This is the insulating body of a two-pole, 50 V plug. Measure x forward from its rear, y up from its underside, z from the middle; poles are at z ±1.75.

- Header: takes a nose 7.0 wide, flat at y 3.9, with two 1.7 radius humps about y 6.8. It stops the plug at x 8.6 and takes 6.9 of nose. Pins are at y 5.9.
- Contacts, loaded from behind: clip 2.4 high, 2.2 wide, x 7.35 to 9.65; narrower leaves to x 14.2.
- Cages: 3.8 long, 2.7 wide, about x 4.9, moving within y 1.5 to 8.65.
- Screws: 2.0 shank; head 2.9 across, y 9.3 to 10.2. They must stay captive, and a 30 N driver push (blade 2.5 wide) may press the contacts down by 0.1 at most.
- Rear cover: 6.5 wide, 2.9 deep, with hooks below at x 6.2 and lugs above at x 2.1. It pulls back with 22 N.

UL 94 V-0; 10,000 a year.

Everything loads from behind, so I mould the body along its nose in PA6 V0 and leave the chambers open to the rear. Slides form the screw holes, the header detents and the windows for hooks and lugs.

Two poles at 3.5 mm leave little plastic: 0.6 mm between the cage chambers and 0.45 mm between the screw heads, which is enough for 50 V.

A shelf 0.55 mm thick lies 0.05 mm under each head and takes the driver's push once the contact has given by that much. Its 2.25 mm slot is open to the rear, so cage and screw slide in as one. The driver hole is 2.6 mm at its inner end, smaller than the 2.9 mm head, so the screw can't fall out.

The nose copies the header's flat and humps and enters one way only. Funnels 2.2 mm wide lead the pins in, and 0.3 mm detents on the humps grip the header's wall lightly; their fit is to be tested.

The model, in FreeCAD:

```python
"""Plug housing."""

import math

import FreeCAD as App
import Part
from FreeCAD import Vector

DRAFT, PLAY, SNAP_PLAY = 0.5, 0.05, 0.2
PLUG_PITCH, PLUG_L, PLUG_H, PLUG_W = 3.5, 15.5, 11.1, 7.8
SHOULDER_X, SHOULDER_Y, HEEL_X, TOWER_R = 8.6, 9.2, 7.9, 3.1
SLOPE_Y, SLOPE_X, PLUG_WALL = 6.4, 1.3, 0.7
NOSE_Y, NOSE_W, NOSE_FLAT, SCALLOP_Y, SCALLOP_R, GROOVE_Y, NICK = 3.9, 7, 6.6, 6.8, 1.7, 7.6, 0.5
DETENT_X, DETENT_L, DETENT_W, DETENT_H = 13, 2.2, 1.2, 0.3
PIN_Y, ENTRY_D, FUNNEL_D, FUNNEL_L = 5.9, 1.4, 2.2, 0.9
SCREW_X, ACCESS_D, ACCESS_MOUTH = 4.9, 2.6, 2.7  # for a 0.4 x 2.5 blade to ISO 2380
LUG_X = 2.1
LUG_L = 0.6
LUG_W = 1.3
COVER_X = 2.9
BAR_TAIL = 1.2
LEG_HOOK = 6.2
SEAT_ROOM, HEAD_ROOM, CAGE_ROOM, SHANK_ROOM, SHELF_T = 6.6, 3.05, 2.9, 2.25, 0.55
CLIP_ROOM, CLIP_W, LEAF_ROOM = 2.6, 2.2, 2
CAGE_L = 3.8
SCREW_L = 4.3
HEAD_H = 0.9
PLUG_FORK = dict(t=0.3, r=0.6, w=2.4, start=5.6, root=7.9, leaf=3.8, gap=0.3, flare=0.8)
BAR_X, BAR_Y = COVER_X - BAR_TAIL + PLAY, PIN_Y - PLUG_FORK["w"] / 2
HEAD_Y = BAR_Y + PLUG_FORK["t"] + SCREW_L
CHAMBER_X, CHAMBER_Y, SHELF_Y, ROOF_Y = SCREW_X + CAGE_L / 2 + 2 * PLAY, PLUG_WALL + PLAY, HEAD_Y - PLAY, HEAD_Y + HEAD_H + 3 * PLAY
PLUG_POLES = (PLUG_PITCH / 2, -PLUG_PITCH / 2)


def duct(x0, x1, centres, w, h, taper=DRAFT):
    """Rectangles w x h about each (y, z) at x0, drawn to x1 and narrowing by the taper."""
    narrowing = 2 * (x1 - x0) * math.tan(math.radians(taper))
    ducts = []
    for y, z in centres:
        sections = []
        for x, dy, dz in ((x0, w / 2, h / 2), (x1, (w - narrowing) / 2, (h - narrowing) / 2)):
            corners = [
                Vector(x, y - dy, z - dz),
                Vector(x, y + dy, z - dz),
                Vector(x, y + dy, z + dz),
                Vector(x, y - dy, z + dz),
            ]
            sections.append(Part.makePolygon(corners + corners[:1]))
        ducts.append(Part.makeLoft(sections, True, True))
    return ducts


def prism(points, width):
    """Closed (x, y) outline, extruded to the width about z = 0."""
    corners = [Vector(x, y, -width / 2) for x, y in points]
    return Part.Face(Part.makePolygon(corners + corners[:1])).extrude(Vector(0, 0, width))


def rear_profile():
    """What the slope takes off the back of the plug."""
    return [(0, SLOPE_Y), (SLOPE_X, PLUG_H - PLUG_WALL), (SLOPE_X, PLUG_H), (0, PLUG_H)]


def plug_chambers():
    """Seat of the cover; rooms for cage and screw head, with the slotted shelf between them that takes the driver's push; stepped contact cavities."""
    clip, cage_top, jog = BAR_X + PLUG_FORK["root"] + 2 * PLAY, SHELF_Y - SHELF_T, (CLIP_W + SNAP_PLAY - LEAF_ROOM) / 2 - PLAY
    return [duct(0, COVER_X, [(PLUG_H / 2, 0)], PLUG_H - 2 * PLUG_WALL, SEAT_ROOM),
            duct(COVER_X, CHAMBER_X, [((CHAMBER_Y + cage_top) / 2, z) for z in PLUG_POLES], cage_top - CHAMBER_Y, CAGE_ROOM),
            duct(COVER_X, SCREW_X + SHANK_ROOM / 2, [(SHELF_Y, z) for z in PLUG_POLES], 2 * HEAD_H, SHANK_ROOM),
            duct(COVER_X, SCREW_X + HEAD_ROOM / 2, [((SHELF_Y + ROOF_Y) / 2, z) for z in PLUG_POLES], ROOF_Y - SHELF_Y, HEAD_ROOM),
            duct(CHAMBER_X, clip, [(PIN_Y, z) for z in PLUG_POLES], CLIP_ROOM, CLIP_W + SNAP_PLAY),
            duct(clip, PLUG_L - FUNNEL_L, [(PIN_Y, z - jog) for z in PLUG_POLES], CLIP_ROOM - PLAY, LEAF_ROOM)]


part = duct(0, SHOULDER_X, [(PLUG_H / 2, 0)], PLUG_H, PLUG_W)[0]
part = part.cut(prism(rear_profile(), 2 * PLUG_W))
part = part.cut(Part.makeBox(PLUG_L, NOSE_Y, 2 * PLUG_W, Vector(HEEL_X, 0, -PLUG_W)))

# rounded towers over the screws
around_towers = Part.makeBox(PLUG_L, PLUG_H, 2 * PLUG_W, Vector(SCREW_X, SHOULDER_Y, -PLUG_W))
for z in PLUG_POLES:
    around_towers = around_towers.cut(
        Part.makeCylinder(TOWER_R, PLUG_H, Vector(SCREW_X, SHOULDER_Y, z), Vector(0, 1, 0))
    )
part = part.cut(around_towers)

# Nose: flat below and scalloped above, which keys it to the header
part = part.fuse(duct(SHOULDER_X, PLUG_L, [((NOSE_Y + NOSE_FLAT) / 2, 0)], NOSE_FLAT - NOSE_Y, NOSE_W))
part = part.fuse(duct(SHOULDER_X, PLUG_L, [(SCALLOP_Y, 0)], 2 * (GROOVE_Y - SCALLOP_Y), PLUG_PITCH))
nose_l = PLUG_L - SHOULDER_X
for z in PLUG_POLES:
    start = Vector(SHOULDER_X, SCALLOP_Y, z)
    scallop = Part.makeCone(
        SCALLOP_R, SCALLOP_R - nose_l * math.tan(math.radians(DRAFT)), nose_l,
        start, Vector(1, 0, 0),
    )
    scallop.rotate(start, Vector(1, 0, 0), 90)  # seam down, inside the nose
    part = part.fuse(scallop)

detent_run = 2 * DETENT_H / math.tan(math.radians(35))
detent = prism([
    (0, -DETENT_H),
    (DETENT_L, -DETENT_H),
    (DETENT_L - detent_run, DETENT_H),
    (detent_run, DETENT_H),
], DETENT_W)
for z in PLUG_POLES:
    part = part.fuse(detent.translated(Vector(DETENT_X, SCALLOP_Y + SCALLOP_R, z)))

# a nick parts the poles
part = part.cut(
    Part.makeBox(2 * NICK, PLUG_H, NICK, Vector(PLUG_L - NICK, PIN_Y - PLUG_H / 2, -NICK / 2))
)

for chamber in plug_chambers():
    part = part.cut(chamber)

for z in PLUG_POLES:
    part = part.cut(
        Part.makeCone(
            ENTRY_D / 2, FUNNEL_D / 2, FUNNEL_L,
            Vector(PLUG_L - FUNNEL_L, PIN_Y, z), Vector(1, 0, 0),
        )
    )
    # narrower than the heads, which stay captive
    part = part.cut(
        Part.makeCone(
            ACCESS_D / 2, ACCESS_MOUTH / 2, HEAD_H,
            Vector(SCREW_X, PLUG_H - HEAD_H, z), Vector(0, 1, 0),
        )
    )

slot_l, slot_h, slot_w = LUG_L + SNAP_PLAY + PLAY, 2 * PLUG_WALL + 4 * PLAY, LUG_W + 4 * PLAY
for x, y in ((LUG_X, PLUG_H), (LEG_HOOK, 0)):
    for z in PLUG_POLES:
        part = part.cut(
            Part.makeBox(slot_l, slot_h, slot_w, Vector(x - SNAP_PLAY, y - slot_h / 2, z - slot_w / 2))
        )

result = part.removeSplitter()
Part.show(result)
```
